- The piece that a student's fingers hold while cranking a gear model. It must spin freely on its pin so that it doesn't rub the skin.
- Pin: a smooth shank 7.94 mm across and 40.3 mm long between two faces. At one end is a fixed collar 10.5 mm across, at the other the pin's head, 9.5 mm across.
- End float wanted: about 0.3 mm in all.
- The pin's axis passes 38 mm above a board; fingers need about 30 mm under the grip.
- Normal push under 10 N; abuse 100 N.
- Bare hands, up to 60 turns a minute, hardly ever oiled. 200 a year.

Polished aluminium bar suits bare hands: it has no coating to wear through, and it turns and reams quickly.

The length is 40 mm, which leaves 0.3 mm between collar and head. The bore is reamed to 8 mm, and the 0.06 mm of play lets the grip spin without rattling much. Collar and head are both wider than the bore, so they keep the grip on its pin without any extra piece.

The outside is 11 mm. That leaves a 1.5 mm wall, stiff enough to ream without going out of round, and covers the edges of collar and head. The grip's underside stays 32.5 mm above the board, so fingers pass. The pin takes the 100 N along the whole bore: over 8 × 40 mm that is about 0.3 MPa. Both ends have a 0.4 mm chamfer.

The part in FreeCAD (millimetres):

```python
"""Grip."""

import FreeCAD as App
import Part
from FreeCAD import Vector

EDGE = 0.4
GRIP_D = 11
GRIP_L = 40
GRIP_BORE = 8

grip = Part.makeCylinder(GRIP_D / 2, GRIP_L)
rims = [e for e in grip.Edges if isinstance(e.Curve, Part.Circle)]
grip = grip.makeChamfer(EDGE, rims)

bore = Part.makeCylinder(GRIP_BORE / 2, GRIP_L + 2, Vector(0, 0, -1))
result = grip.cut(bore)

Part.show(result)
```
